One round key cap, 30 mm across, has to work two switches on top of a robot vacuum cleaner, so that a press on its left half starts the machine and one on its right half sends it home. Take the underside of the deck as zero. The deck is 2.5 mm thick with a hole of 30.5 mm, and a cover on it brings the visible surface to +4 mm, where the cap should end flush. The switches' plungers lie 8 mm to the left and right of the centre with their tops at −0.7 mm; each needs 3.2 N and moves 0.25 mm. Two posts, 5.2 mm thick, hang from the deck 21 mm to the left and right; a radius of 0.6 mm blends their roots into it. The cap must not fall out upward or turn, and lamps beneath must show through it. Yearly need: 50,000.

Two switches under one cap mean that it must rock, so it is neither hinged nor guided closely. It rests on two pegs, 2.4 mm thick and 8 mm off centre, which stand on the plungers; pressing one side works that side's switch.

A flange, 34 mm across and 1.2 mm thick, stays under the deck's 30.5 mm hole and keeps the cap in. It lies 0.3 mm below the deck, so the deck never preloads the switches. Two wings on the flange end in half-round notches that straddle the posts with about 0.25 mm of play, though at rest their upper edges have only 0.17 mm, beside the radius at the roots. They stop the cap from turning, and its pegs stay over the plungers. Upward the cap has about 0.19 mm of play, since the notches' edges meet the radius at the posts' roots before the flange meets the deck.

Polycarbonate is tough enough for thin pegs and wings, and a tinted grade lets the lamps through. The cap is hollow, with a 1.6 mm top. All features draw up or down, so a plain two-plate mould does, gated at the hidden flange. The top edge has a 0.5 mm radius.

The model, in CadQuery:

```python
"""Button. The underside of the deck, which the brief takes as zero, is at z = 67 here (DECK_Z)."""

import cadquery as cq

PANEL_Z = 71
PANEL_T = 1.5
BUTTON_D = 30
KEY_X = 8
DRAFT = 0.6
WALL = 2.5
SMALL_BOSS_D = 5.2
DECK_Z = PANEL_Z - PANEL_T - WALL
KEY_SCREW_X = 21
KEY_TOP = 66.3
KEY_PLAY = 0.3

flange = DECK_Z - KEY_PLAY - 1.2
flange_t = DECK_Z - KEY_PLAY - flange

button = (
    cq.Workplane("XY", origin=(0, 0, DECK_Z - KEY_PLAY))
    .circle(BUTTON_D / 2)
    .extrude(PANEL_Z - DECK_Z + KEY_PLAY, taper=DRAFT)
    .faces(">Z")
    .edges()
    .fillet(0.5)
)

ears = (
    cq.Workplane("XY", origin=(0, 0, flange))
    .rect(2 * KEY_SCREW_X, 9)
    .extrude(flange_t)
    .edges("|Z")
    .fillet(1)
)
notches = (
    cq.Workplane("XY", origin=(0, 0, flange))
    .pushPoints([(KEY_SCREW_X, 0), (-KEY_SCREW_X, 0)])
    .circle((SMALL_BOSS_D + 0.5) / 2)
    .extrude(flange_t)
)
plate = (
    cq.Workplane("XY", origin=(0, 0, flange))
    .circle((BUTTON_D + 4) / 2)
    .extrude(flange_t)
    .union(ears)
    .cut(notches)
)

pocket = (
    cq.Workplane("XY", origin=(0, 0, flange))
    .circle((BUTTON_D - 3) / 2)
    .extrude(PANEL_Z - 1.6 - flange, taper=DRAFT)
)

keys = (
    cq.Workplane("XY", origin=(0, 0, PANEL_Z - 1))
    .workplane(invert=True)
    .pushPoints([(KEY_X, 0), (-KEY_X, 0)])
    .circle(2.4 / 2)
    .extrude(PANEL_Z - 1 - KEY_TOP, taper=DRAFT)
)

result = button.union(plate).cut(pocket).union(keys)
```
